Each bow plane of a submersible turns on an 80 mm stock that runs in two water-lubricated bushes, 85 mm outside and 20 mm long, and each bush needs an upright support between two transverse frames. From the stock's axis the frames' facing sides lie 275 mm ahead and 181 mm behind, and the two supports on a side stand 122 mm apart along the stock. A wave puts 11 kN on the plane 310 mm outboard of the outer bush, which loads that bush with 39 kN, and twists the stock with 2.3 kN m; the inner support also holds the hydraulic actuator that resists this twist, by its 210 mm flange with four M12 clearance holes on a 180 mm circle. Four supports a year, always wet.

What matters is that two bushes 122 mm apart share one line. Each support is a plain rectangle of 15 mm S355 plate, 456 × 200 mm, welded between the frames. The inner one is welded in with its bush and actuator already on, so the 85 mm bores are reamed first, and the stock, pushed through both bushes, holds them in line during welding.

The load acts in the plane of the plate. Over the 456 mm span 39 kN gives about 4.3 kN m, and with the bore taken out the section sees some 46 MPa. The bush presses on its bore with 39,000 / (85 × 15) = 31 MPa, and stands 5 mm proud of the plate.

The actuator's twist comes to 2300 / (4 × 0.09) = 6.4 kN on each M12 screw, in threads tapped through the full 15 mm. All four supports are cut to one drawing, so the outer ones have these threads too and don't use them.

The model, in CadQuery:

```python
"""Plane mount. Two on each side carry the stock, and the inner one the actuator too."""

import cadquery as cq

BOW_FRAME_T = 40
SEAM_X = -3450
MOUNT_T = 15
MOUNT_W = 200
PLANE_AT = (-3155, 2300)
PLANE_FRAME_X = -2974
STOCK_BUSH_D = 85
PLANE_ACTUATOR_PCD = 180

BOW_FRAME_X = SEAM_X - BOW_FRAME_T / 2
x0 = BOW_FRAME_X + BOW_FRAME_T
x1 = PLANE_FRAME_X
x = PLANE_AT[0]
bush = STOCK_BUSH_D
thread = 12

mount = (
    cq.Workplane("XY")
    .moveTo((x0 + x1) / 2 - x, 0)
    .rect(x1 - x0, MOUNT_W)
    .moveTo(0, 0)
    .circle(bush / 2)
    .polarArray(PLANE_ACTUATOR_PCD / 2, 45, 360, 4)
    .circle(thread / 2)
    .extrude(MOUNT_T)
)

result = mount
```
